The front edge of a column's cover on a measuring machine ends above the cast foot, and a sill closes the gap there. This part holds the sill up. Measure from the centre of the foot's guide, x to the right, y to the rear, z up. The foot's deck is at z = 65; at the front end, y = -205, only its area right of x = 17 is at that height, out to x = 89. The sill's underside is at z = 92, and it reaches from x = -44 to 89 and from y = -205 to -185. Two M4 screws come down through the sill into the foot at x = 32 and 74, y = -195. The column begins at y = -158. Left of x = 17 a key must reach an adjusting stud. The load is a hand leaning on the sill, 100 N, and the place is in view. Three hundred a year are built.

This is a spacer under compression, so a plain block is enough. It is sawn from rectangular 6061 bar, 40 x 30 mm, to a length of 72 mm, milled on one wide face to a height of 27 mm, as bar of that thickness is not stocked, then drilled in a jig. No other face needs milling, since the sill only has to look straight.

The 27 mm height fills the space between deck and sill. The length uses all of the raised deck, from x = 17 to 89, and leaves the area over the adjusting stud free. In depth it runs from the front face to y = -165, which keeps 7 mm from the column.

Two 4.5 mm holes let the sill's own screws pass through into the foot, so the block needs no fasteners of its own and comes off with the sill. It is painted, as it stays in view.

The model, in FreeCAD:

```python
"""Sill block."""

import FreeCAD as App
import Part
from FreeCAD import Vector

FOOT_L, FOOT_RIGHT, DECK_Z = 410, 89, 65
STEP_X = 17
HORN_L = 40
HORN_Z = 92
SILL_W = 20
CLEARANCE = {3: 3.4, 4: 4.5, 5: 5.5, 6: 6.6, 8: 9}

SILL_BOLTS = [Vector(x, (SILL_W - FOOT_L) / 2, DECK_Z - 0.5) for x in (32, 74)]

horn = Part.makeBox(FOOT_RIGHT - STEP_X, HORN_L, HORN_Z - DECK_Z, Vector(STEP_X, -FOOT_L / 2, DECK_Z))
for p in SILL_BOLTS:
    horn = horn.cut(Part.makeCylinder(CLEARANCE[4] / 2, HORN_Z - DECK_Z + 1, p))

result = horn
Part.show(result)
```
